On top of a round gauge sits a cable connector, and it needs a housing that holds it facing sideways. Origin: the centre of the gauge's top plate, on its upper face. The connector faces -x.

- Connector: 15-pin D-sub plug, flange 39.2 x 12.5 mm, shell 26.1 x 9.2 mm, 7.5 mm deep from the flange's front. Jack posts, 4-40 thread, 33.3 mm apart, clamp it from outside.
- Two M3 standoffs, 17 mm high, at (-20.5, ±16.65).
- Two slots in the plate, 1.8 x 5.6 mm and 2 mm deep, at (-31.4, ±12.5), long side along y.
- A cable grommet, 14 x 23 mm, at (-22.3, 0), to be covered.
- The plate ends at a radius of 38.4 mm.

People pull on the cable, and the connector's foot must not swing out. It is in plain view. Volume is 1,500 a year.

At this volume a folded sheet needs no tool of its own. The hood is 0.8 mm stainless 304, laser cut, folded into a box open below, and polished.

It is 42 x 18 mm outside. The 40.4 mm inside takes the flange, and the width takes the plug's depth with the standoffs behind it. Its corners stay just within the plate's edge.

The top rests on the standoffs, with two 3.4 mm holes for screws, and the walls end 0.3 mm above the plate, so they cannot hold the top off its seats. Two tenons, 5 mm wide and 2.1 mm long, drop from the connector's wall into the plate's slots and keep its foot from swinging out.

That wall has a D-shaped opening 0.3 mm larger than the shell all round, and 3.1 mm holes for the jack posts. The corners are relieved at the folds.

CAD program (build123d, mm):

```python
"""Hood. Its origin is the middle of the open underside, at (-23, 0, 0.3) from the centre of the plate's upper face."""

from math import radians, tan
from build123d import *

M3_CLEAR = 3.4
STANDOFF_L = 17
JACK_PITCH = 33.3
JACK_HOLE = 3.1
SHELL_W = 26.1
SHELL_H = 9.2
HOOD_X, HOOD_W, HOOD_L, HOOD_T, HOOD_BEND, HOOD_GAP = -23, 18, 42, 0.8, 0.8, 0.2
HOOD_LIFT = 0.3  # the hood sits on its standoffs, just clear of the plate
HOOD_H = STANDOFF_L + HOOD_T - HOOD_LIFT
PLUG_H = 9
TENON_W = 5
TENON_L = 2.1
TENON_PITCH = 25
TENONS = [(HOOD_X - (HOOD_W - HOOD_T) / 2, side * TENON_PITCH / 2) for side in (-1, 1)]
CUTOUT = (SHELL_W + 0.6, SHELL_H + 0.6, 3.3)
HOOD_SCREWS = [(-20.5, side * JACK_PITCH / 2) for side in (-1, 1)]


def d_shape(width, height, radius):
    """Outline of a D-sub shell, with its sides at 10 degrees."""
    with BuildSketch() as sketch:
        Trapezoid(width + 2 * radius * (tan(radians(50)) - 1), height, 80, rotation=180)
        fillet(sketch.vertices(), radius)
    return sketch.sketch


def channel(width, plane):
    """Section of the hood's sheet, folded down at both sides."""
    with BuildSketch(plane) as sketch:
        RectangleRounded(width, 2 * HOOD_H, HOOD_BEND + HOOD_T)
        RectangleRounded(width - 2 * HOOD_T, 2 * (HOOD_H - HOOD_T), HOOD_BEND, mode=Mode.SUBTRACT)
        split(bisect_by=Plane.ZX)
    return sketch.sketch


bend = HOOD_BEND + HOOD_T
with BuildPart() as hood:
    extrude(channel(HOOD_W, Plane.XZ), HOOD_L / 2 - bend, both=True)
    extrude(channel(HOOD_L, Plane.YZ), HOOD_W / 2 - bend, both=True)
    with BuildSketch():  # under the corner reliefs the long walls close over the short ones
        with GridLocations(HOOD_W - HOOD_T, 0, 2, 1):
            Rectangle(HOOD_T, HOOD_L)
        with GridLocations(0, HOOD_L - HOOD_T, 1, 2):
            Rectangle(HOOD_W - 2 * (HOOD_T + HOOD_GAP), HOOD_T)
    extrude(amount=HOOD_H - bend)
    with BuildSketch(), Locations([(x - HOOD_X, y) for x, y in TENONS]):
        Rectangle(HOOD_T, TENON_W)
    extrude(amount=-TENON_L)
    with BuildSketch(Plane.YZ), Locations((0, PLUG_H)):
        add(d_shape(*CUTOUT))
        with GridLocations(JACK_PITCH, 0, 2, 1):
            Circle(JACK_HOLE / 2)
    extrude(amount=-HOOD_W, mode=Mode.SUBTRACT)
    with Locations([(x - HOOD_X, y, HOOD_H) for x, y in HOOD_SCREWS]):
        Hole(M3_CLEAR / 2)

result = hood.part
```
